A worm in a robot's finger joint needs a lower support that guides its journal, takes its thrust and lets the fitter set its end play. Volume: 2,250 a year.

Let z = 0 be the support's lower face, with z up toward the worm. The housing is tapped M7.5 × 0.5 up to z = 2.4; beyond that its bore is plain, 7.02 mm. The journal is 2.96 mm across and passes right through. A thrust bearing's fixed washer, 6 mm across and 0.8 thick, rests at z = 1.5; above it the balls turn in a cage 5.8 mm across, and the worm's shoulder is at 4.3. A motor's nose comes up to z = -0.2, so nothing may stick out below.

Thrust is 340 N at most, and the worm turns at up to 580 rpm in grease. End play should be about 0.02 mm.

One turned piece can do all three jobs: bearing, thrust face and adjuster. Phosphor bronze suits the running journal, and cup, bore and thread are cut in one chucking so that they share an axis.

The M7.5 × 0.5 thread is 1.4 mm long. Averaged over its cylinder, 340 N gives about 10 MPa. The fine pitch also sets the play: screwed home and turned back 15°, the bush moves 0.5 × 15 / 360 = 0.02 mm. Thread lock then holds it.

A thread centres poorly, so above it a 7.0 mm spigot enters the plain bore. The spigot is also a cup, 6.05 mm inside and 1.5 high, that keeps the bearing's washer in line with the 3 mm bore.

There is no room for a head under the bush. A slot 1 mm wide and 0.6 deep takes a forked driver; at 6.4 mm long it stops short of the thread.

CAD program (build123d, mm):

```python
"""Foot bush. Screwed in behind the worm; its slotted face lies at z = 0."""

from build123d import *

THRUST_BEARING = (3, 6, 2.8)  # F3-6M, grooved: bore, outside, height
WORM_BORE = 7
FOOT_BUSH = 1.5  # length of its bore
BUSH_THREAD = (7.5, 0.5, 1.4)  # M7.5 x 0.5, by which the foot bush takes the worm's thrust and sets its end play: diameter, pitch, length
FOOT_CUP = (6.05, 1.5)  # holds the thrust washer, and its outside centres the bush in the worm's bore: inside diameter, height
FOOT_SLOT = (6.4, 1, 0.6)  # for a forked driver, short of the thread: length, width, depth
EDGE_BREAK = 0.2


def outline(points, radius=0.0, sharp=()):
    """A face through points, its corners rounded but for those listed in sharp."""
    face = Face(Wire.make_polygon(points))
    corners = [v for v in face.vertices() if radius and all((Vector(v) - Vector(points[k])).length > 1e-6 for k in sharp)]
    face = face.fillet_2d(radius, corners) if corners else face
    return face if face.normal_at().Z > 0 else -face


(d, _, threaded), (cup, high), bore, spigot = BUSH_THREAD, FOOT_CUP, THRUST_BEARING[0] / 2, WORM_BORE / 2
top, crest, step = FOOT_BUSH + high, d / 2, (d - WORM_BORE) / 2
with BuildPart() as bush:
    with BuildSketch(Plane.XZ):
        add(outline([(bore, 0), (crest - EDGE_BREAK, 0), (crest, EDGE_BREAK), (crest, threaded), (spigot, threaded + step), (spigot, top - EDGE_BREAK), (spigot - EDGE_BREAK, top),
                     (cup / 2, top), (cup / 2, FOOT_BUSH), (bore, FOOT_BUSH)]))
    revolve(axis=Axis.Z)
    with BuildSketch():
        SlotOverall(*FOOT_SLOT[:2])
    extrude(amount=FOOT_SLOT[2], mode=Mode.SUBTRACT)

result = bush.part
```
